- Outer cover over the reducer and belt pulley in one ear of a robot's wrist.
- Datum: the ear's machined face, on the bend axis; heights run outward.
- Ear: a round recess of 92 mm, and four M3 threads 8 mm deep on a 104 mm circle.
- Between ear and cover lies a 2 mm lid with a 92 mm hole, which nothing else centres. The cover's screws pass through it.
- Nothing inside rises above the datum. Within 84 mm diameter the recess must stay wholly free, as the pulley reaches to 1 mm below the datum; outside that it must stay free from 1.5 mm below, as the belt crosses there at 2.5 mm.
- Must keep out weld spatter and dust, on a liquid gasket.
- Comes off when the belt is serviced.
- 400 a year.

The cover has two jobs: closing the ear, and centring the loose lid beneath it. A round shape does both, so it is turned from 6061, hollow side first, and the screw holes are milled.

A 91.7 mm spigot passes through the lid and goes 1.5 mm into the ear. With 0.15 mm of play all round it lines lid and ear up. The flat rim outside it, out to 114 mm, lies on the lid as an unbroken ring for the gasket.

The rim's top is at 9 mm. Four counterbores 3.2 mm deep sink the M3 heads, and 12 mm screws then reach about 6 mm into the ear. Inward, the cover rises in two more steps, 96 mm across to a height of 18 and 82 mm across to 25. It is hollowed to a 4 mm wall and roof, which saves weight at the end of the arm. Edges have 1.5 mm chamfers, and the outside is painted.

CAD program (CadQuery, mm):

```python
"""Stepped cover. Over the bend reducer, on the left ear; it lies on the pulley lid, and z counts from the ear's face."""

import cadquery as cq

CLEAR = {3: 3.4, 4: 4.5, 5: 5.5, 6: 6.6, 8: 9, 10: 11}  # clearance holes
SINK = {3: 6, 4: 8, 5: 10, 6: 11, 8: 14, 10: 18}  # their counterbores
LEAD = 0.5  # lead-in chamfer

COVER_THICK = 2
EAR_X = (25, 48)
BEND_CASE = dict(diameter=90, spigot=72, circle=81, seat=31)
STEPS = [(57, 57), (48, 66), (41, 73)]  # radius and outer x of the left cover's steps
STEP_HEIGHTS = [x - EAR_X[1] for _, x in STEPS]
STEP_EDGE, STEP_WALL, STEP_SPIGOT = 1.5, 4, (BEND_CASE["diameter"] / 2 + 0.85, 1.5)  # the spigot's radius and its length in the ear
STEPPED_OUTSIDE = [
    corner
    for (radius, _), low, high in zip(STEPS, [COVER_THICK + LEAD, *STEP_HEIGHTS], STEP_HEIGHTS)
    for corner in ((radius, low), (radius, high - STEP_EDGE), (radius - STEP_EDGE, high))
]
STEPPED_SEAT = [
    (STEP_SPIGOT[0] - LEAD, -STEP_SPIGOT[1]),
    (STEP_SPIGOT[0], LEAD - STEP_SPIGOT[1]),
    (STEP_SPIGOT[0], COVER_THICK),
    (STEPS[0][0] - LEAD, COVER_THICK),
]
STEPPED_HOLLOW = [
    (STEPS[1][0] - STEP_WALL, -STEP_SPIGOT[1]),
    (STEPS[1][0] - STEP_WALL, STEP_HEIGHTS[1] - STEP_WALL),
    (STEPS[2][0] - STEP_WALL, STEP_HEIGHTS[1] - STEP_WALL),
    (STEPS[2][0] - STEP_WALL, STEP_HEIGHTS[2] - STEP_WALL),
]

cover = (
    cq.Workplane("XZ")
    .polyline([
        *STEPPED_SEAT,
        *STEPPED_OUTSIDE,
        (0, STEP_HEIGHTS[-1]),
        (0, STEPPED_HOLLOW[-1][1]),
        *STEPPED_HOLLOW[::-1],
    ])
    .close()
    .revolve(360, (0, 0, 0), (0, 1, 0))
)

# cover screws
cover = (
    cover.copyWorkplane(cq.Workplane("XY", origin=(0, 0, STEP_HEIGHTS[0])))
    .polarArray(52, 60, 360, 4)
    .cboreHole(CLEAR[3], SINK[3], 3.2)
)

result = cover
```
